On the back of a toy robot, a dart launcher tilts by hand through 40° between two brackets; this is the right one. From the pivot axis and the robot's middle plane: the launcher's shoulder lies 19 mm out, and from it stand a 6 mm journal, 4 mm long, and a stop lug 2 mm high, 60° wide, between radii of 4.6 and 8.4 mm, straight down at half tilt. A screw on the journal's end, its head 4.9 mm wide and 2.16 high, holds a 9 mm washer, 0.8 thick, and a wave washer that presses with 35 N at 0.6 mm. The torso's curved flank below has two seats, 5.6 mm wide and 3 deep, with screws from inside, 14 mm ahead and 37 below the pivot, and 6 behind and 41 below. These screws are thread-forming, 2.2 mm in diameter, and stand 4.5 mm out of the seats. Lifting the robot by its launcher puts 6 N on each bracket. We need 100,000 a year.

The journal's 4 mm less the 0.6 mm of the wave washer leaves 3.4 mm of wall at the pivot, with a 6.3 mm hole. A 9.6 mm well outside takes the washers, and the screw's head ends just under the surface.

The bracket also stops the launcher. A blind slot in its inner face, 2.2 mm deep, spans the lug's 60° plus the 40° of tilt. Left solid round the slot, the bracket would be about 6 mm thick between the slot and the outside, three times its 2 mm shell, which would leave sink marks on the outside and slow the moulding. So it is cored from the inner face. A hub with a 2 mm wall stands round the well; outside the hub, from 6.8 mm off the axis, the slot opens into the shell's hollow. The lug stops against the hub and a 2 mm wall at each end of the slot, which the slot trims to 1.7 mm where the lug meets it. Above the pivot there is no room for a core: the wall between the well and the bracket's edge is up to 4 mm thick, and may sink slightly there.

It is moulded in ABS, which takes a knock and holds thread-forming screws. The underside follows the torso's flank with 0.15 mm of room, and two bosses reach into the seats, so the screws stay hidden inside the torso. The bosses carry the launcher's load into the seats; the shell widens toward its foot, whose rim steadies the bracket on the flank once it has given by the 0.15 mm. A 2 mm wall closes the shell's lower end, down to the same 0.15 mm of room; left open, that end would stand about 2 mm clear of the flank toward the rear. A panel of scales is sunk 0.6 mm into the outside.

The part in FreeCAD (millimetres):

```python
"""Right cheek, the bracket on the launcher's right.

X points to the tail, Y down and Z outward. The pivot's axis lies at X = 64, Y = -233, and z = 0 is the inner face, 19 mm from the robot's middle plane.
The left cheek is drawn first, with Y up, and then mirrored.
"""

import FreeCAD as App
import Part
from FreeCAD import Vector
from math import cos, hypot, radians, sin, sqrt, tan

WALL = 2.0
DRAFT = 0.6  # degrees, on ribs, bosses and bores
PLAY = 0.3  # on the diameter of moulded pivots
RELIEF = 0.6  # depth of panels and grooves
SCALE = 5.4  # pitch of the moulded scales
MID = 1.4  # ribs and bosses are sunk this far under a shell's surface
FAR = 60
PILOT, BOSS = 1.75, 4.4  # diameters for the small screws
LAUNCHER = (64, 233)
LAUNCHER_LIFT = 40


def row(a, b, high, full=0.6, crown=0.5, base=0):
    """full: 0.55 is an ellipse, 1 nearly square; crown: where the top lies from a to b; base: the rim's height."""
    return (*a, *b, high, full, crown, base)


def level(y, front, rear, high, full=0.6, crown=0.5):
    return row((front, y), (rear, y), high, full, crown)


TORSO = (
    row((-90, 149.5), (-61.5, 213.5), 35.3, 0.56),
    row((-83, 133), (-54, 216), 35, 0.57, 0.55),
    row((-75, 113), (-44, 218), 35, 0.6, 0.62),
    row((-59, 94), (-30, 219), 36, 0.63, 0.66),
    row((-30, 85), (-12, 218.5), 36, 0.66, 0.66),
    row((5, 81), (10, 216), 36, 0.68, 0.66),
    row((38, 84), (35, 211), 36, 0.68, 0.66),
    row((63, 103), (58, 205), 36, 0.68, 0.62),
    row((81, 125), (78, 200.5), 34, 0.65, 0.55),
    row((91.5, 137), (96.5, 198.5), 32.5, 0.6),
)
CHEEK = (level(242, 56, 72, 7, 0.9), level(231, 54, 74, 7.5, 0.9), level(210, 46, 79, 11.5, 0.95), level(184, 37, 85, 16.5, 0.97))
CHEEK_IN = 19


def spaced(rows, count):
    """Rows at even steps, on curves through the given ones that never overshoot."""
    steps = [hypot(max(hypot(b[0] - a[0], b[1] - a[1]), hypot(b[2] - a[2], b[3] - a[3])), b[4] - a[4]) for a, b in zip(rows, rows[1:])]
    rates = [[(v - u) / h for u, v in zip(a, b)] for a, b, h in zip(rows, rows[1:], steps)]
    slopes = [rates[0], *([2 * p * q / (p + q) if p * q > 0 else 0 for p, q in zip(a, b)] for a, b in zip(rates, rates[1:])), rates[-1]]
    result = []
    for i in range(count):
        s, k = sum(steps) * (i / (count - 1)), 0
        while k < len(steps) - 1 and s > steps[k]:
            s, k = s - steps[k], k + 1
        t, h = s / steps[k], steps[k]
        result.append([(1 + 2 * t) * (1 - t) ** 2 * a + t * (1 - t) ** 2 * h * p + t * t * (3 - 2 * t) * b + t * t * (t - 1) * h * q for a, b, p, q in zip(rows[k], rows[k + 1], slopes[k], slopes[k + 1])])
    return result


def rims(r):
    return Vector(r[0], r[1], 0), Vector(r[2], r[3], 0)


def middle(r):
    return Vector((r[0] + r[2]) / 2, (r[1] + r[3]) / 2, 0)


def inset(rows, wall):
    """The rows of a surface that lies one wall further in."""
    result = []
    for k, r in enumerate(rows):
        before, after = rows[max(k - 1, 0)], rows[min(k + 1, len(rows) - 1)]
        way = (rims(r)[1] - rims(r)[0]).normalize()
        runs = [(q - p).normalize() for p, q in zip(rims(before), rims(after))]
        a, b = [p + way * (sign * wall / max(abs(run.cross(way).z), 0.4)) for p, run, sign in zip(rims(r), runs, (1, -1))]
        climb = (after[4] + after[7] - before[4] - before[7]) / abs((middle(after) - middle(before)).cross(way).z)
        result.append((a.x, a.y, b.x, b.y, r[4] - wall * min(hypot(1, climb), 2.5), *r[5:]))
    return result


def closed(rows, depth, wall):
    """Closes the first end with a dome; without a depth it stays open, and an inner surface runs past it."""
    first = rows[0]
    across = (rims(first)[1] - rims(first)[0]).normalize()
    way = Vector(-across.y, across.x, 0)
    if way.dot(middle(rows[1]) - middle(first)) <= 0:
        way = way * -1

    def moved(by, size=1.0):
        a, b = [middle(first) + (p - middle(first)) * size + way * by for p in rims(first)]
        return (a.x, a.y, b.x, b.y, first[4] * size, *first[5:])

    if not depth:
        return [moved(-abs(wall) / 2), *rows[1:]]
    return [*(moved(wall + (depth - wall) * (1 - sqrt(1 - f * f)), f) for f in (0.15, 0.3, 0.5, 0.7, 0.85, 0.95, 1)), *rows[1:]]


def arch(r, lean, skirt, tip):
    a, b = rims(r)
    high, full, crown, foot = r[4] + skirt, min(r[5], 1), r[6], r[7] - skirt
    tilt = min(high * tan(radians(lean)) / (b - a).Length, 0.2)
    net = ((0, 0), (tilt * full, full), (tilt + (crown - tilt) * (1 - full), 1), (1 - tilt - (1 - crown - tilt) * (1 - full), 1), (1 - tilt * full, full), (1, 0))
    poles = [a + (b - a) * u + (tip + Vector(0, 0, 1)) * (high * v) + Vector(0, 0, foot) for u, v in net]
    curve = Part.BSplineCurve()
    curve.buildFromPolesMultsKnots(poles, [4, 2, 4], [0, 1, 2], False, 3)
    return Part.Wire([curve.toShape(), Part.makeLine(poles[-1], poles[0])])


def skin(rows, wall=0.0, start=0, end=0, lean=2.0, count=14):
    """A smooth solid over the parting, through the rows, or one wall inside them. It reaches a little under the parting."""
    rows = spaced(closed(closed(inset(rows, wall), start, wall)[::-1], end, wall)[::-1], count)
    tips = [Vector()] * count
    for k, inner in ((0, 1), (-1, -2)):  # the end faces lean in, for draft
        tips[k] = (middle(rows[inner]) - middle(rows[k])).normalize() * tan(radians(1))
    wires = [arch(r, lean, 0.5 + abs(wall) / 4, tip) for r, tip in zip(rows, tips)]
    return Part.makeLoft(wires, True, False, False, 8)


def torso_skin(wall=0.0):
    return skin(TORSO, wall, count=16)


def cheek_skin(wall=0.0):
    return skin(CHEEK, wall, start=8, count=14)


def post(x, y, root, tip, d):
    """A boss, or the core pin of a bore: d across at its tip, wider toward its root."""
    wide = d / 2 + abs(tip - root) * tan(radians(DRAFT))
    return Part.makeCone(wide, d / 2, abs(tip - root), Vector(x, y, root), Vector(0, 0, tip - root))


def bore(x, y, mouth, end, d):
    """A hole that is d across at its mouth and narrows with the draft of its core pin."""
    return post(x, y, mouth + (-0.5 if end > mouth else 0.5), end, d - 2 * abs(end - mouth) * tan(radians(DRAFT)))


def polygon(points):
    points = list(points)
    return Part.Face(Part.makePolygon(points + points[:1]))


def between(first, second):
    """The solid between two flat rings of corners."""
    sides = [(first[k - 1], first[k], second[k], second[k - 1]) for k in range(len(first))]
    solid = Part.makeSolid(Part.makeShell([polygon(ring) for ring in (first, second, *sides)]))
    if solid.Volume < 0:
        solid.reverse()
    return solid


def grown(points, by):
    """An outline with each edge moved outward."""
    corners = [Vector(x, y, 0) for x, y in points]
    following = corners[1:] + corners[:1]
    sense = 1 if sum(a.cross(b).z for a, b in zip(corners, following)) > 0 else -1
    normals = [(b - a).normalize().cross(Vector(0, 0, sense)) for a, b in zip(corners, following)]
    moved = [p + (m + n) * (by / (1 + m.dot(n))) for p, m, n in zip(corners, normals[-1:] + normals[:-1], normals)]
    return [(p.x, p.y) for p in moved]


def prism(points, root, tip, draft=0.0):
    """An outline of straight edges as it is at the tip; with draft it grows toward the root."""
    return between([Vector(x, y, root) for x, y in grown(points, abs(tip - root) * tan(radians(draft)))], [Vector(x, y, tip) for x, y in points])


def block(x0, x1, y0, y1, root, tip, draft=DRAFT):
    return prism(((x0, y0), (x1, y0), (x1, y1), (x0, y1)), root, tip, draft)


def trim(points):
    """What the cavity takes away inside an outline."""
    return prism(points, 48, -1, DRAFT)


def polar(r, angle, at=(0, 0)):
    return at[0] + r * cos(radians(angle)), at[1] + r * sin(radians(angle))


def arc_block(at, r0, r1, start, end, root, tip):
    """A piece of a ring, wider toward its root."""
    more = abs(tip - root) * tan(radians(2 * DRAFT))
    section = polygon(Vector(*polar(r, start, at), z) for r, z in ((r0 - more, root), (r1 + more, root), (r1, tip), (r0, tip)))
    return section.revolve(Vector(*at, 0), Vector(0, 0, 1), end - start)


def summit(body, x, y):
    """The point of a surface over a place, and its normal."""
    inside = body.common(Part.makeLine(Vector(x, y, -FAR), Vector(x, y, FAR)))
    if not inside.Vertexes:
        return Vector(x, y, 0), Vector(1, 0, 0)
    top = max((v.Point for v in inside.Vertexes), key=lambda p: p.z)
    face = max(body.Faces, key=lambda f: f.Area)  # the arched one
    normal = face.normalAt(*face.Surface.parameter(top))
    return top, normal if normal.z > 0 else normal * -1


def height(body, x, y):
    return summit(body, x, y)[0].z


def pilot_bosses(mid, screws):
    """Bosses that screws cut their thread in, ended inside the wall; a screw is (x, y, height of the boss's end)."""
    return [post(x, y, FAR, z, BOSS).common(mid) for x, y, z in screws]


def pilot_holes(mid, screws):
    return [bore(x, y, z, min(min(height(mid, *polar(PILOT / 2, a, (x, y))) for a in (1, 91, 181, 271)) - 0.5, z + 9 * PILOT), PILOT + 0.05) for x, y, z in screws]


def scale_at(top, normal, size, depth=0.4):
    """One six-sided scale on a surface. On a steep flank it is lower, and its downhill side lies along the pull."""
    run, fall = Vector(0, 1, 0), hypot(normal.x, normal.y) / normal.z
    x_dir = (run - normal * run.dot(normal)).normalize()
    y_dir = normal.cross(x_dir)
    uphill = (Vector(0, 0, 1) - normal * normal.z) / max(hypot(normal.x, normal.y), 0.01)
    high = min(0.5, 1.5 / max(fall, 1))
    lean = max(fall / 2 + 0.1, 0.3 / depth * 0.8)
    corners = [polar(size / sqrt(3), 30 + 60 * k + 6 * sin(top.x + top.y + 2 * k)) for k in range(6)]
    rings = []
    for z in (-depth, high):
        centre = top + (normal + uphill * max(fall + 0.2 - lean, 0)) * z
        rings.append([centre + (x_dir * u + y_dir * v) * (1 - 2 * lean * z / size) for u, v in corners])
    return between(*rings)


def scales(body, outline):
    """Rows of scales inside an outline; each row runs along Y, down the shell's flank."""
    face, found = polygon(Vector(x, y, 0) for x, y in outline), []
    xs, ys = zip(*outline)
    count = int((max(xs) - min(xs)) / SCALE / 0.9)
    for j in range(count):
        x = (min(xs) + max(xs)) / 2 - (j - (count - 1) / 2) * SCALE * 0.9
        y = min(ys) + SCALE * (0.5 + j % 2 / 2)
        while y < max(ys):
            top, normal = summit(body, x, y)
            if normal.z < 0.17:
                break
            one = scale_at(top, normal, SCALE - 1)
            low = min((v.Point for v in one.Vertexes), key=lambda p: p.z)
            if all(face.isInside(Vector(v.X, v.Y, 0), 1e-6, True) for v in one.Vertexes) and 0.8 < low.z < height(body, low.x, low.y) - 0.05 / normal.z:
                found.append(one)
            y += SCALE * normal.z / hypot(normal.z, normal.y)
    return found


STUB = 6
STOP_FROM_AXIS, STOP_H = 4.6, 2  # inner radius and height of the launcher's stop lug


def lug_track(at, start, end, half, reach, mouth, floor):
    """The blind slot in which a stop lug swings from one angle to another."""
    return arc_block(at, STOP_FROM_AXIS - 0.25, reach + 0.25, start - half - 0.2, end + half + 0.2, mouth, floor)


CHEEK_BOSS, CHEEK_WELL = 3.4, 9.6  # the wall at the pivot, and the well outside it
TILT_STOP_R, TILT_STOP_HALF = 8.4, 30  # reach and half angle of the stop lug, under the pivot
CHEEK_PANEL = ((62, 225), (48, 196), (75, 192), (66, 225))
CHEEK_SCREWS = ((50, 196), (70, 192))


def cheek_seats():
    torso = torso_skin()
    return [(x, y, round(height(torso, x, y)) - 3) for x, y in CHEEK_SCREWS]


def cheek_well():
    return post(*LAUNCHER, FAR, CHEEK_BOSS, CHEEK_WELL)


def cheek_room():
    """The hollow, cored from the inner face. It leaves the top, a hub round the well, a wall at each end of the stop slot, and one that closes the lower end."""
    top, hub = block(40, 90, LAUNCHER[1] - 1.5, 250, 20, -3), post(*LAUNCHER, 20, -3, CHEEK_WELL + 2 * WALL)
    foot = block(30, 95, 180, CHEEK[-1][1] + WALL, 20, -3)
    ends = []
    for way in (1, -1):
        end = block(5, 18, -0.3 * way, (WALL - 0.3) * way, 20, -3)  # the slot trims their faces
        end.Placement = App.Placement(Vector(*LAUNCHER, 0), App.Rotation(Vector(0, 0, 1), way * (LAUNCHER_LIFT / 2 + TILT_STOP_HALF) - 90))
        ends.append(end)
    return cheek_skin(WALL).cut([top, hub, foot, *ends])


def make_left_cheek():
    """Its inner face lies on z = 0."""
    mid, screws = cheek_skin(MID), [(x, y, z - CHEEK_IN) for x, y, z in cheek_seats()]
    relief = cheek_skin(RELIEF)
    cheek = cheek_skin().cut(trim(CHEEK_PANEL).cut(relief))
    cheek = cheek.fuse(scales(relief, CHEEK_PANEL))
    cheek = cheek.cut(cheek_room())
    cheek = cheek.cut(Part.makeBox(70, 80, 10, Vector(25, 175, -10)))
    cheek = cheek.cut(torso_skin(-0.15).translated(Vector(0, 0, -CHEEK_IN)))
    cheek = cheek.fuse(pilot_bosses(mid, screws)).removeSplitter()
    pivot = Part.makeCylinder((STUB + PLAY) / 2, FAR + 1, Vector(*LAUNCHER, -1))
    cheek = cheek.cut([cheek_well(), pivot, *pilot_holes(mid, screws)])
    return cheek.cut(lug_track(LAUNCHER, -90 - LAUNCHER_LIFT / 2, LAUNCHER_LIFT / 2 - 90, TILT_STOP_HALF, TILT_STOP_R, -1, STOP_H + 0.2))


part = make_left_cheek()

result = part.mirror(Vector(0, 0, 0), Vector(0, 1, 0))
Part.show(result)
```
